A robot's thumb is swung by a worm and a bronze wheel, and must stay where it is when the power goes. We need the worm, 1,000 a year.

The wheel is a sector with 11 teeth of module 0.6, out of 32 on the full circle; they are right-hand, with a pressure angle of 20°. The axes are 13.2 mm apart. One turn of the worm moves the wheel by one tooth. The motor's shaft is 3 mm across with a flat 1 mm from its axis; it turns at up to 550 rpm and gives 92 mN m. The shaft carries no thrust: a thrust bearing with a washer 5.8 mm across stands at each end of the worm, and the two are 7.06 mm apart. The wheel pushes along the axis with up to 120 N, either way. Lubrication is grease for life.

Holding without power depends on the thread's angle. A single start of module 0.6 on a 7.2 mm pitch diameter climbs 4.8°, while friction at 0.15 holds up to about 8.5°. The wheel therefore cannot drive the worm.

The thread slides under load at every swing, so the worm is of 16MnCr5, turned and then case hardened; the bronze wheel runs in against it.

It is 7 mm long, which leaves 0.06 mm of float between the bearings. The ends are hubs of 5.2 mm, which press on the washers and touch nothing else. The D-shaped bore is 0.06 mm over the shaft, so the worm can slide on it and hand its thrust to the bearings. Under the thread's root of 5.7 mm, 1.3 mm of wall remain.

Long chamfers at both ends of the thread remove the feather edge, which would chip once hardened.

CAD program (build123d, mm):

```python
"""Worm. One right-hand start, case hardened; it floats on the motor's D shaft between two thrust bearings."""

import math
from build123d import *

UP = (0, 0, 1)
DOWN = (0, 0, -1)
LEAD_IN = 0.3  # at the mouth of a fit
BACKLASH = 0.06
SHAFT, SHAFT_FLAT = 3, 1
WORM_MODULE = 0.6
WORM_D = 7.2
WORM_L = 7
WORM_FACE = 6.6
WORM_HUB = 5.2
WORM_CHAMFER = 1  # it takes the feather edge off the thread's ends
WORM_LEAD = math.pi * WORM_MODULE


def along_z(face, z0, z1, mode=Mode.ADD):
    return extrude(Plane.XY.offset(z0) * face, z1 - z0, dir=UP, mode=mode)


def turned(profile):
    """Revolves an anticlockwise profile of (diameter, z) about z. A third number is the radius of an arc that ends there, hollow if negative."""
    points = [Vector(d / 2, z) for d, z, *_ in profile]
    edges = []
    for a, b, (_, _, *radius) in zip(points[-1:] + points, points, profile):
        rise = radius and radius[0] * (1 - math.sqrt(1 - ((b - a).length / (2 * radius[0])) ** 2))
        edges.append(Edge.make_three_point_arc(a, (a + b) / 2 + (b - a).normalized().cross(Vector(UP)) * rise, b) if radius else Edge.make_line(a, b))
    return revolve(Plane.XZ * Face(Wire(edges)), Axis.Z)


def d_shape(d, flat):
    """A shaft's section, its flat toward +y."""
    x = math.sqrt(d * d / 4 - flat * flat)
    return Face(Wire([Edge.make_line((x, flat), (-x, flat)), Edge.make_three_point_arc((-x, flat), (0, -d / 2), (x, flat))]))


def d_bore(d, flat, z0, z1):
    """For a shaft with a flat, with a lead-in at each end."""
    along_z(d_shape(d + 0.06, flat + 0.05), z0, z1, Mode.SUBTRACT)
    for z, into in ((z0, UP), (z1, DOWN)):
        add(Solid.make_cone(d / 2 + LEAD_IN, flat, d / 2 + LEAD_IN - flat, Plane((0, 0, z), z_dir=into)), mode=Mode.SUBTRACT)


WORM_TIP, WORM_ROOT = WORM_D + 2 * WORM_MODULE, WORM_D - 2.5 * WORM_MODULE
WORM_PROFILE = [(0, -WORM_L / 2), (WORM_HUB, -WORM_L / 2), (WORM_HUB, -WORM_FACE / 2), (WORM_TIP, WORM_CHAMFER - WORM_FACE / 2), (WORM_TIP, WORM_FACE / 2 - WORM_CHAMFER), (WORM_HUB, WORM_FACE / 2), (WORM_HUB, WORM_L / 2), (0, WORM_L / 2)]


def worm_gap(d):
    """The width of the thread's groove at a diameter."""
    return WORM_LEAD / 2 + BACKLASH / 2 + (d - WORM_D) * math.tan(math.radians(20))


over = WORM_TIP + 0.4
groove = Plane.XZ * Face(Wire.make_polygon([(WORM_ROOT / 2, -worm_gap(WORM_ROOT) / 2), (over / 2, -worm_gap(over) / 2), (over / 2, worm_gap(over) / 2), (WORM_ROOT / 2, worm_gap(WORM_ROOT) / 2)]))
turn = Solid.sweep(groove, Wire([Edge.make_helix(WORM_LEAD, WORM_LEAD, WORM_D / 2)]), is_frenet=True)
with BuildPart() as worm:
    turned(WORM_PROFILE)
    for k in range(-3, 3):
        add(Pos(0, 0, k * WORM_LEAD) * turn, mode=Mode.SUBTRACT)
    d_bore(SHAFT, SHAFT_FLAT, -WORM_L / 2, WORM_L / 2)

result = worm.part
```
